Each end of a warehouse robot has a laser scanner that must stand level, with its underside 29 mm above the steel floor plate. The scanner weighs 190 g, is 50 mm square and has two M4 threads, 9 deep, 15 mm to either side of its axis across the robot. In the floor, M5 threads lie 48 mm to either side, and between them a slot 44 mm long across the robot must stay open for a tow hook; the body's skin is 27.5 mm ahead of the axis. It looks 3.5 m ahead, so a tilt of one degree would already shift its beam by 60 mm. The yearly need is 600.

The tow hook decides the shape: the scanner has to stand on a bridge, with nothing in the middle. A hat bent from 2 mm DC01 spans 64 mm inside, so the 44 mm slot has 10 mm free at each end and 23 mm of height under the scanner's screw heads.

The hat is 44 mm wide along the robot, which supports most of the scanner's base and stays 5.5 mm from the skin. Two wide legs and short feet keep so light a scanner level. Four bends in one strip need no welding that could pull it out of true.

The top has two 4.5 mm holes, and M4 screws go up through them from below before the bracket is fitted. The feet are 22 mm long with 5.5 mm holes, outside the legs, where a key reaches them from above. Zinc plating protects it.

The part in CadQuery (millimetres):

```python
"""Scanner bracket, drawn with y up from the floor plate, x across the robot and z along it."""

import cadquery as cq

CLEARANCE = 28
SIDES = (-1, 1)
FRAME_T = 6
FLOOR = CLEARANCE + FRAME_T
SCANNER_Z = 63
SCANNER_SCREWS, SCANNER_FEET = [(-15, 0), (15, 0)], 48
SCANNER_HAT = (64, SCANNER_Z - FLOOR, 22, 2, 44)
CLEAR = {3: 3.4, 4: 4.5, 5: 5.5, 6: 6.6, 8: 9, 10: 11}  # clearance holes


def upright_edges(body, corners):
    """The edges along z at the given corners, on both sides of x = 0."""
    return body.edges("|Z").filter(
        lambda e: any(
            abs(abs(e.Center().x) - x) < 0.01 and abs(e.Center().y - y) < 0.01
            for x, y in corners
        )
    )


def bent_hat(inside, height, foot, t, width):
    """A hat bent from sheet, with the inside radius t."""
    x_in, x_out = inside / 2, inside / 2 + t
    half = [
        (0, height),
        (x_out, height),
        (x_out, t),
        (x_out + foot, t),
        (x_out + foot, 0),
        (x_in, 0),
        (x_in, height - t),
        (0, height - t),
    ]
    outline = half[1:-1] + [(-x, y) for x, y in half[-2:0:-1]]
    body = (
        cq.Workplane("XY")
        .workplane(offset=-width / 2)
        .polyline(outline)
        .close()
        .extrude(width)
    )
    body = upright_edges(body, [(x_out, t), (x_in, height - t)]).fillet(t)
    return upright_edges(body, [(x_in, 0), (x_out, height)]).fillet(2 * t)


bracket = (
    bent_hat(*SCANNER_HAT)
    .copyWorkplane(cq.Workplane("XZ"))
    .pushPoints(SCANNER_SCREWS)
    .hole(CLEAR[4])
    .copyWorkplane(cq.Workplane("XZ"))
    .pushPoints([(s * SCANNER_FEET, 0) for s in SIDES])
    .hole(CLEAR[5])
)

result = bracket
```
